- The job: carry a rubber bumper and its contact strip round one end of a small indoor robot, from mid-side to mid-side. The other end takes an identical piece, turned half round.
- Datum: robot centre at floor level; x right, y rear, so the front is at −y; mm.
- Four brackets with M4 threads: faces at x ±250 (y −40, z 60) and at y −251 (x ±60, z 60).
- Base plate, z 76 to 80: edge at x ±249.5 and y −250.5, with corners cut from (±249.5,−118.8) to (±173.5,−250.5) and rounded R40.5.
- Contact strip 30 high, 12 deep, on the outside, centred at z 62.5. Its 3 mm lead goes inward at x 254, y −100.
- The bumper reaches from z 40 to 85 and grips the rail's upper and lower edges.
- Load: a 250 N push anywhere from outside.
- Indoors, dry. 200 a year.

A flat bar 35 × 4 mm, bent across its thin side to follow the plate, does this with no tooling of its own but a drilling jig. It stands from z 45 to 80, which leaves 5 mm of rubber above and below, and a flat face for the 30 mm strip.

The front brackets are 120 mm apart. A 250 N push midway gives 250 × 120/4 = 7,500 Nmm, or 80 N/mm² in the bar, which 6063-T6 carries. The unsupported corners are longer, so I let the plate help: its edge lies 0.5 mm behind the rail's top and backs it once it gives.

Each end has a 30° and a 60° bend at 41 mm inside radius, ten times the thickness, so the hard temper bends without cracking. The bar stops 1 mm short of mid-side, leaving 2 mm between the two rails. Countersunk M4 holes keep the screws flush under the strip, and a 6 mm hole takes its lead. The holes are drilled in a jig, then the rail is anodised.

CAD program (build123d, mm):

```python
"""Bumper rail."""

import functools
import math
from build123d import *

UP, DOWN, FRONT, BACK, LEFT, RIGHT = (Vector(v) for v in ((0, 0, 1), (0, 0, -1), (0, -1, 0), (0, 1, 0), (-1, 0, 0), (1, 0, 0)))
HANGING = (Align.CENTER, Align.CENTER, Align.MAX)
SIDES = (1, -1)
CLEAR = {2: 2.4, 3: 3.4, 4: 4.5, 5: 5.5, 6: 6.6, 8: 9}  # ISO 273 medium
RAIL_X, RAIL_Y, RAIL_SIDE, RAIL_CUT, RAIL_R = 254, 255, 120, 30, 45
RAIL_H, RAIL_T, BUMPER_GAP = 35, 4, 1  # the carrier rail
BUMPER_Z = (40, 85)
RAIL_Z = sum(BUMPER_Z) / 2
BASE_Z = 76
BASE_T = 4
FLOOR = BASE_Z + BASE_T
BRACKET_HOLE = 16


def on(points, out):
    """A place at each point, its z along out."""
    return [Plane(Vector(p), z_dir=out).location for p in points]


def mirrored(half):
    """A whole outline from its +x half."""
    return half + [(-x, y) for x, y in half[::-1]]


RAIL_BRACKETS = [Plane(p, x_dir=out, z_dir=DOWN).location for t in (-1, 1) for s in SIDES
                 for p, out in (((s * (RAIL_X - RAIL_T), t * 40, BASE_Z), (s, 0, 0)), ((s * 60, t * (RAIL_Y - RAIL_T), BASE_Z), (0, t, 0)))]


def leg_screws(brackets, through):
    return [at * Pos(through, 0, BRACKET_HOLE) * Rot(0, 90, 0) for at in brackets]


def holes(points, out, d, depth):
    with Locations(*on(points, out)):
        Cylinder(d / 2, depth, align=HANGING, mode=Mode.SUBTRACT)


def countersunk(points, out, m, depth):
    """For ISO 10642 screws."""
    holes(points, out, CLEAR[m], depth)
    with Locations(*on(points, out)):
        Cone(m / 2, 1.12 * m, 0.62 * m, align=HANGING, mode=Mode.SUBTRACT)


def outline(points, r=0, plane=Plane.XY):
    with BuildSketch(plane) as s:
        area = sum(a[0] * b[1] - a[1] * b[0] for a, b in zip(points, points[1:] + points[:1]))
        Polygon(*(points if area > 0 else points[::-1]), align=None)
        if r:
            fillet(s.vertices(), r)
    return s.sketch


RAIL_END = RAIL_X - (RAIL_Y - RAIL_SIDE) * math.tan(math.radians(RAIL_CUT))
RAIL_CABLE_HOLE = Vector(RAIL_X, -100, RAIL_Z)


def rail_path(start=BUMPER_GAP):
    """The outer face of the front carrier rail, from the right side round to the left."""
    with BuildLine() as path:
        FilletPolyline(*mirrored([(RAIL_X, -start), (RAIL_X, -RAIL_SIDE), (RAIL_END, -RAIL_Y)]), radius=RAIL_R)
    return path.wire()


def rail_plane(start=BUMPER_GAP):
    return Plane((RAIL_X, -start, 0), x_dir=RIGHT, z_dir=FRONT)


@functools.cache
def make_bumper_rail():
    with BuildPart() as rail:
        sweep(outline([(-RAIL_T, FLOOR - RAIL_H), (0, FLOOR - RAIL_H), (0, FLOOR), (-RAIL_T, FLOOR)], plane=rail_plane()), rail_path())
        for at in leg_screws(RAIL_BRACKETS[:4], RAIL_T):
            countersunk([at.position], at.z_axis.direction, 4, RAIL_T)
        holes([RAIL_CABLE_HOLE], RIGHT, 6, RAIL_T)
    return rail.part


result = make_bumper_rail()
```
